This turret joins a robot's waist drive to its upper arm. Datum: waist axis, z = 0 on the waist output's face.

- Waist output: 76 mm pilot, twelve M4 on 57 mm; a 35 mm shaft spins 1 mm proud. The drive's flange is 115 mm across.
- Base deck: z = -21, 170 mm across, with a 16 mm peg, 10 high, at radius 69, straight ahead. Travel ±150°; a 16 x 20 x 10 buffer at each end takes 3.4 kN.
- Hinge: level, z = 70. On one side the arm drive's output face lies 27 mm off centre: 23 mm spigot, eight M5 on 32 mm, body 73 mm across. Opposite, a 45 x 58 x 7 bearing runs on a hollow stub.
- Arm: cheeks 67 mm off centre; crossbar from 62 mm out. It swings 60° back and 120° forward. Its 10 mm peg, on the stub's side at radius 38 and toward the elbow, meets 10 mm cube buffers with 5 kN.
- A 14 mm harness rises centrally and leaves through the stub. Its guide tube has a 28 mm seat, a 46 x 36 mm flange and two M3 screws on 38 mm. An M4 screw earths the casting.
- Cover: on top at z = 91, with two M3 screws.
- Zero marks: a 4 mm key in the deck's edge, 60° from straight ahead toward the stub's side, and a 4 mm pin through the cheek on that side, 38 mm below the hinge.

Peak torque is 82 N m at the hinge and 32 at the waist. Dry rooms; 600 a year.

The piece is a hollow shell with two accurate joints at right angles. I sand cast it in A356 over two cores, then mill it from below, both sides and the top. At 600 a year that avoids both a costly die and a solid billet.

The body is 130 mm wide, which leaves 2 mm to each cheek. Its front is scooped out so that the crossbar can swing 30° below level. The drive's pilot and the bearing's seat are bored in one line, so the hinge doesn't bind.

A floor 9.5 to 11 mm thick, milled to 8 under the screw heads, sits on the waist output. Nine of its twelve threads are used, because the other three lie under the 75 mm well for the arm drive. The open top lets a driver reach these screws and the harness; a cover closes it.

Curved tracks for the two pegs are cut into the underside and the bearing side. Each ends in milled seats that back the buffers, so a crash presses on the casting and not on glue.

CAD program (build123d, mm):

```python
"""Shoulder.

z is counted from the bench: the brief's datum, the waist output's face, lies at z = 175.
x runs to the rear; the arm drive is on the -y side and the bearing on the +y side.
"""

import math
from collections import namedtuple
from functools import cache
from build123d import *

SHOULDER_Z = 245
WAIST_RANGE = (-150, 150)
SHOULDER_RANGE = (-60, 120)
OVERRUN = 1  # from the end of a range to its buffer
BASE_R = 85
DECK_Z = 154
SKIRT_Z, BODY_Y, BARREL_R = 154.6, 65, 48  # the gap in which the waist turns
SCOOP = [(-88, 171), (-59, 184), (-47, 220)]
RIDGE = (53, 270)
BACK_SLOPE = [(67, 220), (88, 173)]
STEP = [(-90, 168), (0, 185), (90, 182)]  # the ledge under each cheek of the upper arm
COVER_Y = 97
BASE_WALL = 6
TIGHT = 0.01
BALL_6809 = (45, 58, 7)
OUT_SPIGOT = (23, 5)
CupSet = namedtuple("CupSet", "od width pcd n hole teeth depth boss boss_h bore boss_pcd")
CUP_20 = CupSet(70, 7.5, 62, 12, 3.5, 50.8, 28.8, 32, 4.3, 16, 24)  # the shoulder's component set, 40 N m, peak 82; the housed unit of that rating is wider than the arm
Hollow = namedtuple("Hollow", "od flange pcd n body depth height out out_pcd out_n bore shaft hub hub_pcd hub_end")
HOLLOW_25 = Hollow(115, 9, 102, 12, 90, 27.5, 21, 76, 57, 12, 29, 35, 42, 35.5, 33.5)  # chosen for its bore
PITCHES = {2.5: 0.45, 3: 0.5, 4: 0.7, 5: 0.8, 8: 1.25, 10: 1.5}
CLEARANCE = {2.5: 2.9, 3: 3.4, 4: 4.5, 5: 5.5, 8: 9}
COUNTERBORES = {2.5: 5.3, 3: 6.4, 4: 8}  # a head has twice the room that its shank has
HEADS = {2.5: (4.5, 2), 3: (5.5, 2.5), 4: (7, 3), 5: (8.5, 4), 10: (16, 8)}  # ISO 4762: head and key
WASHERS = {3: (6, 0.5), 4: (9, 0.8), 5: (10, 1)}  # ISO 10644
Stop = namedtuple("Stop", "r peg track seat depth block give")
WAIST_STOP = Stop(69, HEADS[10][0], 20, 20, 11.4, (16, 20), 6)  # the stretched, loaded arm at full speed brings 7.5 J and 3.4 kN
ARM_STOP = Stop(38, 10, 11, 12, 11.5, (10, 10), 3)  # shoulder and elbow, 75 Shore D: 4.5 J with the arm's fall, and 5 kN
MASTER_D = 4
MASTER_DEPTH = 5
NOTCH_ANGLE, NOTCH = 120, (2.5, 6)  # a 4 mm key, in a notch across skirt and deck, finds the waist's zero
WAIST_FACE_Z = DECK_Z + HOLLOW_25.height
FLOOR_Z, LID_Z, ROOM_Y = WAIST_FACE_Z + 8, 266, (-19, 50)  # the shoulder's floor, the seat of its cover and the room between its walls
SHOULDER_ROOM = [(-40, FLOOR_Z + 1.5, 4), (70, FLOOR_Z + 1.5, 4), (58, 225, 20), (50, 256, 4), (38, 260, 3), (38, 300), (-35, 300), (-35, 260, 3), (-40, 254, 4)]
TUBE_SEAT = 28
TUBE_FLANGE = (46, 36)
LID_SCREWS, SHOULDER_EARTH, EARTH_PAD, EARTH_Z = [(44, -7), (44, 38)], (26, 36), 12, FLOOR_Z + 4
MOUTH_Y = 68
Mount = namedtuple("Mount", "bore well length out raised out_pcd out_screw out_n pcd n cap_pcd cap_n")
SHOULDER_MOUNT = Mount(73, 75, 41, 48, 2.5, 32, 5, 8, CUP_20.pcd, CUP_20.n, 79, 16)


def outline(points, plane=Plane.XY):
    """A polygon; a third number rounds that corner."""
    with BuildSketch(plane) as sketch:
        with BuildLine():
            Polyline([p[:2] for p in points], close=True)
        make_face()
        for p in points:
            if len(p) > 2:
                fillet(sketch.vertices().sort_by_distance((*p[:2], 0))[0], p[2])
    return sketch.sketch


def side(y):
    """The plane of a side view, at y."""
    return Plane.XZ.offset(-y)


def across(sketch, y0, y1, mode=Mode.ADD, taper=0):
    """Extrudes a side view from y0 to y1."""
    return extrude(side(y0) * sketch, amount=abs(y1 - y0), dir=(0, y1 - y0, 0), taper=taper, mode=mode)


def disc(d, at=(0, 0)):
    with BuildSketch() as sketch:
        with Locations(at):
            Circle(d / 2)
    return sketch.sketch


def polar(r, angle, about=(0, 0)):
    return about[0] + r * math.cos(math.radians(angle)), about[1] + r * math.sin(math.radians(angle))


def touch(point, r, about=(0, 0), way=1):
    """Where a line from the point touches a circle."""
    dx, dy = point[0] - about[0], point[1] - about[1]
    return polar(r, math.degrees(math.atan2(dy, dx) + way * math.acos(r / math.hypot(dx, dy))), about)


def ring(pcd, n, start=0, about=(0, 0)):
    return [polar(pcd / 2, start + k * 360 / n, about) for k in range(n)]


def corners(w, h, about=(0, 0)):
    return [(about[0] + i * w / 2, about[1] + j * h / 2) for i, j in ((-1, -1), (1, -1), (1, 1), (-1, 1))]


def pad(w, h, r, about=(0, 0)):
    return outline([(*p, r) if r else p for p in corners(w, h, about)])


def upright(sketch, z0, z1, mode=Mode.ADD, taper=0):
    """Extrudes a plan from z0 to z1."""
    return extrude(Plane.XY.offset(z0) * sketch, amount=abs(z1 - z0), dir=(0, 0, z1 - z0), taper=taper, mode=mode)


def arc_slot(r, width, angles, about=(0, 0)):
    with BuildSketch() as slot:
        SlotArc(Edge.make_circle(r, Plane((*about, 0)), *angles), width)
    return slot.sketch


Track = namedtuple("Track", "groove seats blocks")


def stop_track(stop, peg, travel, about=(0, 0)):
    """The groove in which a peg at that angle runs; past each end of its travel a block's seat, and the angle at which the block stands."""
    ends, length = (peg + travel[0] - OVERRUN, peg + travel[1] + OVERRUN), stop.block[1]
    faces, blocks = ([end + way * math.degrees(math.asin(ahead / 2 / stop.r)) for way, end in zip((-1, 1), ends)] for ahead in (stop.peg, stop.peg + length))
    seats = [Pos(*about) * Rot(0, 0, angle) * pad(stop.seat, length + 3, 0.6 + stop.seat / 8, (stop.r, -way * 1.5)) for way, angle in zip((-1, 1), blocks)]
    return Track(arc_slot(stop.r, stop.track, faces, about), seats, blocks)


def master_notch():
    return Rot(0, 0, NOTCH_ANGLE) * pad(2 * NOTCH[0] + 2, MASTER_D, 1.6, (BASE_R + 1, 0))


Holes = namedtuple("Holes", "places d depth blind tap tap_depth bore sink ream", defaults=(False, 0, 0, None, 0, False))


def on_top(z, points):
    return [Pos(x, y, z) for x, y in points]


def on_bottom(z, points):
    return [Pos(x, y, z) * Rot(180, 0, 0) for x, y in points]


def on_side(y, points):
    return [Pos(x, y, z) * Rot(-math.copysign(90, y), 0, 0) for x, z in points]


def tapped(places, m, depth, blind=False):
    return Holes(places, round(m - PITCHES[m], 2), depth + 3 * PITCHES[m] * blind, blind, m, depth)


def cleared(places, m, depth, sunk=0, countersunk=False):
    return Holes(places, CLEARANCE[m], depth, bore=(COUNTERBORES[m], sunk) if sunk else None, sink=2.24 * m * countersunk)


def drill(*patterns):
    """Cuts each pattern: counterbore or countersink, thread at its major diameter, bore and drill point."""
    for h in patterns:
        mouth = (h.tap or h.d) / 2
        steps = [(h.bore[0] / 2, 0), (h.bore[0] / 2, h.bore[1]), (mouth, h.bore[1])] if h.bore else [(h.sink / 2, 0), (mouth, h.sink / 2 - mouth)] if h.sink else [(mouth, 0)]
        steps += [(mouth, h.tap_depth), (h.d / 2, h.tap_depth), (h.d / 2, h.depth)] if h.tap and h.blind else [(mouth, h.depth)]
        with BuildPart(mode=Mode.PRIVATE) as cutter:
            revolve(outline([(r, -z) for r, z in [(0, 0), *steps, (0, h.depth + 0.3 * h.d * h.blind)]], Plane.XZ), Axis.Z)
        with Locations(*h.places):
            add(cutter.part, mode=Mode.SUBTRACT)


@cache
def shoulder_view():
    axis = (0, SHOULDER_Z)
    throat, crown = polar(BARREL_R, 186, axis), touch(RIDGE, BARREL_R, axis)
    with BuildSketch() as view:
        with BuildLine():
            ThreePointArc(*SCOOP)
            Line(SCOOP[-1], throat)
            ThreePointArc(throat, polar(BARREL_R, 120, axis), crown)
            Line(crown, RIDGE)
            ThreePointArc(RIDGE, *BACK_SLOPE)
            Polyline(BACK_SLOPE[-1], (BACK_SLOPE[-1][0], SKIRT_Z), (SCOOP[0][0], SKIRT_Z), SCOOP[0])
        make_face()
    return view.sketch


@cache
def shoulder_skin():
    with BuildPart() as shoulder:
        extrude(Plane.XY.offset(SKIRT_Z) * disc(2 * BASE_R), amount=DECK_Z)
        across(shoulder_view(), -COVER_Y, COVER_Y, Mode.INTERSECT)
        for way in (-1, 1):
            across(outline([*STEP, (90, 300), (-90, 300)]), way * BODY_Y, way * COVER_Y, Mode.SUBTRACT)
    return shoulder.part


J2 = (0, SHOULDER_Z)
WEB_H, CEILING_Z, TRACK_Y, TUBE_SCREWS, SHAFT_RELIEF = 6.5, WAIST_FACE_Z - 2, BODY_Y - ARM_STOP.depth, ring(38, 2), 44
WAIST_SCREWS, SCREW_SPOT = ring(HOLLOW_25.out_pcd, HOLLOW_25.out_n, -30)[:9], 8  # the unit's other three holes lie under the shoulder reducer's well


def face_y(mount):
    return MOUTH_Y - mount.length


def spot_face(mount):
    return mount.out_pcd + WASHERS[mount.out_screw][0] + 1


def output_holes(mount, about):
    return cleared(on_side(-face_y(mount), ring(mount.out_pcd, mount.out_n, 0, about)), mount.out_screw, WEB_H)


def master_hole(y, spot):
    return Holes(on_side(y, [spot]), MASTER_D, MASTER_DEPTH, True, ream=True)


def hinge_seats(mount, about, track):
    """What a shoulder or elbow joint needs in the inner link: the reducer's well, its pilot and the bearing's seat in one line, and the stop's track."""
    across(disc(mount.well, about), -BODY_Y, mount.raised - face_y(mount), Mode.SUBTRACT)
    across(disc(mount.out, about), mount.raised - face_y(mount), -face_y(mount))
    drill(Holes(on_side(-face_y(mount), [about]), OUT_SPIGOT[0], WEB_H, sink=OUT_SPIGOT[0] + 0.8))
    across(disc(spot_face(mount), about), WEB_H - face_y(mount), 0, Mode.SUBTRACT)
    drill(Holes(on_side(BODY_Y, [about]), BALL_6809[1] - TIGHT, BALL_6809[2], sink=BALL_6809[1] + 1))
    across(disc(BALL_6809[1] - 4, about), BODY_Y, ROOM_Y[1] - 1, Mode.SUBTRACT)
    for cut in (track.groove, *track.seats):
        across(cut, BODY_Y, TRACK_Y, Mode.SUBTRACT)


SHOULDER_HOLES = {
    "waist output": cleared(on_bottom(WAIST_FACE_Z, WAIST_SCREWS), 4, FLOOR_Z - WAIST_FACE_Z),
    "guide tube": tapped(on_bottom(WAIST_FACE_Z + 2, TUBE_SCREWS), 3, FLOOR_Z - WAIST_FACE_Z - 2),
    "earth": tapped(on_bottom(CEILING_Z, [SHOULDER_EARTH]), 4, EARTH_Z - CEILING_Z),
    "shoulder output": output_holes(SHOULDER_MOUNT, J2),
    "cover": tapped(on_top(LID_Z, LID_SCREWS), 3, 9.5),
    "mastering": master_hole(BODY_Y, polar(ARM_STOP.r, 270, J2)),
}


def waist_track():
    return stop_track(WAIST_STOP, 180, WAIST_RANGE)


def shoulder_track():
    return stop_track(ARM_STOP, 90, SHOULDER_RANGE, J2)


def tube_seat():
    return pad(TUBE_FLANGE[0] + 2, TUBE_FLANGE[1] + 1, 10.5)


def shoulder_room(stock=0):
    with BuildPart() as room:
        across(outline(SHOULDER_ROOM), *ROOM_Y)
        across(outline([(-39, FLOOR_Z + 3, 4), (68, FLOOR_Z + 3, 4), (53, 238, 3), (42, 238, 3), (38, 216, 20), (16, 203, 20), (-16, 203, 20), (-39, 218, 3)]), 0, BASE_WALL - BODY_Y)  # round the reducer's well
        fillet(room.edges().group_by(Axis.Y)[0], 2.5)
        upright(disc(2 * (BASE_R - BASE_WALL)), FLOOR_Z, 310, Mode.INTERSECT)
        upright(disc(EARTH_PAD, SHOULDER_EARTH), FLOOR_Z, EARTH_Z + 1.5, Mode.SUBTRACT)
        across(outline([(-60, LID_Z + stock), (70, LID_Z + stock), (70, 310), (-60, 310)]), *ROOM_Y)
    return room.part


def shoulder_underside(stock=0):
    """The room over the waist reducer, and the track of the waist stop."""
    with BuildPart() as room:
        upright(waist_track().groove, SKIRT_Z - stock, SKIRT_Z + WAIST_STOP.depth)
        fillet(room.edges().group_by(Axis.Z)[-1], 3)
        upright(disc(HOLLOW_25.od + 5), SKIRT_Z - stock, CEILING_Z - stock)
    return room.part


with BuildPart() as shoulder:
    add(shoulder_skin())
    add([shoulder_room(), shoulder_underside()], mode=Mode.SUBTRACT)
    drill(Holes(on_bottom(CEILING_Z, [(0, 0)]), HOLLOW_25.out, 2, sink=HOLLOW_25.out + 0.8))
    drill(Holes(on_bottom(WAIST_FACE_Z, [(0, 0)]), TUBE_SEAT, 10, bore=(SHAFT_RELIEF, 2)))
    for seat in (tube_seat(), *[disc(SCREW_SPOT, spot) for spot in WAIST_SCREWS]):
        upright(seat, FLOOR_Z, FLOOR_Z + 2, Mode.SUBTRACT)
    upright(disc(EARTH_PAD + 2, SHOULDER_EARTH), EARTH_Z, EARTH_Z + 1.5, Mode.SUBTRACT)
    for seat in waist_track().seats:
        upright(seat, SKIRT_Z, SKIRT_Z + WAIST_STOP.depth, Mode.SUBTRACT)
    upright(master_notch(), SKIRT_Z, SKIRT_Z + NOTCH[1], Mode.SUBTRACT)
    hinge_seats(SHOULDER_MOUNT, J2, shoulder_track())
    drill(*SHOULDER_HOLES.values())

result = shoulder.part
```
